The yellow plate behind a switch handle shows off and on and hides the four fixing screws. It should come out for service, but only once the handle has been removed. Quantity: 20,000 a year.

Datum: the shaft axis and the plate's seat. The frame's recess is 85.3 mm square, and its front edge lies 2.5 mm above the seat. In the middle stands a ring 37 mm across. A 6 mm wide key at six o'clock reaches out to 20.3 mm from the axis. In the middle of each side the rim can spring over 44 mm of its length, and has a ledge 1.2 mm above the seat with 0.8 mm of room behind it. The handle's hub covers everything within 22.3 mm of the axis.

Off is at nine o'clock, on at twelve. The door is hosed down and in daylight.

The plate needs toughness for its snaps and a lasting colour, so it is UV-stabilised polycarbonate, moulded in yellow; the plain grade discolours and turns brittle in daylight. It is 85 mm square and 2 mm thick, with a 37.4 mm hole for the ring.

Four tabs, 10 mm wide and 1 mm thick, project 0.8 mm and so reach 0.65 mm under the frame's ledges. The lower one hooks in first. The other three have a 0.6 mm bevel and snap past the rim.

A 6.4 mm keyway at six o'clock fits the frame's key, so the marks cannot be turned to a wrong position. The marks are ticks sunk 0.3 mm at nine and twelve o'clock, 25.5 mm from the axis and so outside the hub. Two like ticks alone wouldn't tell off from on, so an O stands at nine o'clock and an I at twelve, 6 mm high in 1.2 mm strokes and centred 33 mm from the axis. Both are sunk 0.3 mm and filled with black ink, of a kind that lasts in daylight and doesn't craze polycarbonate.

A 3.5 mm notch at the hole's edge takes a screwdriver to spring the plate out. It ends 21.3 mm from the axis, hidden under the hub until the handle is off.

The part in CadQuery (millimetres):

```python
"""Legend plate."""

import math

import cadquery as cq

DRAFT = 0.6
THROW = 90
LEGEND = 85
LEGEND_R = 1.5
LEGEND_T = 2
TAB_W = 10
TAB_T = 1
TAB_OUT = 0.8
TAB_LEAD = 0.6
RING_D = 37
KEY_W = 6
HUB_R = 22.3
SIGN_H = 6
SIGN_W = 1.2
SIGN_AT = 33

# The opening is drawn on the top face, where the draft has widened it
FLARE = LEGEND_T * math.tan(math.radians(DRAFT))
KEY_END = RING_D / 2 + 2 + FLARE
PRY_END = HUB_R - 1 + FLARE

outline = cq.Sketch().rect(LEGEND, LEGEND).vertices().fillet(LEGEND_R)
plate = cq.Workplane("XY").placeSketch(outline).extrude(LEGEND_T, taper=DRAFT)

# the lower tab hooks in and the other three snap
tabs = (
    cq.Workplane("XY")
    .polarArray(LEGEND / 2 + (TAB_OUT - 1) / 2, 0, 360, 4)
    .rect(TAB_OUT + 1, TAB_W)
    .extrude(TAB_T, taper=DRAFT)
)
plate = plate.union(tabs)
plate = plate.faces("<Z").edges(">X or <X or >Y").chamfer(TAB_LEAD)

plate = (
    plate.faces(">Z")
    .workplane(origin=(0, 0, LEGEND_T))
    .circle(RING_D / 2 + 0.2 + FLARE)
    .cutBlind(-LEGEND_T, taper=DRAFT)
)
plate = (
    plate.faces(">Z")
    .workplane(origin=(0, 0, LEGEND_T))
    .moveTo(0, -KEY_END / 2)
    .rect(KEY_W + 0.4 + 2 * FLARE, KEY_END)  # keyway under the hub
    .cutBlind(-LEGEND_T, taper=DRAFT)
)
plate = (
    plate.faces(">Z")
    .workplane(origin=(0, 0, LEGEND_T))
    .moveTo(PRY_END / 2, 0)
    .rect(PRY_END, 3.5 + 2 * FLARE)  # a screwdriver here springs the plate out
    .cutBlind(-LEGEND_T, taper=DRAFT)
)

# Ticks at off and on
plate = (
    plate.faces(">Z")
    .workplane(origin=(0, 0, LEGEND_T))
    .polarArray(25.5, 180 - THROW, THROW, 2)
    .slot2D(4, 1.6)
    .cutBlind(-0.3, taper=DRAFT)
)

# O at off and I at on, filled with black ink
plate = (
    plate.faces(">Z")
    .workplane(origin=(0, 0, LEGEND_T))
    .moveTo(-SIGN_AT, 0)
    .circle(SIGN_H / 2)
    .moveTo(0, SIGN_AT)
    .rect(SIGN_W, SIGN_H)
    .cutBlind(-0.3, taper=DRAFT)
)
# the island inside the O
island = (
    cq.Workplane("XY", origin=(-SIGN_AT, 0, LEGEND_T / 2))
    .circle(SIGN_H / 2 - SIGN_W)
    .extrude(LEGEND_T / 2, taper=DRAFT)
)
plate = plate.union(island)

result = plate
```
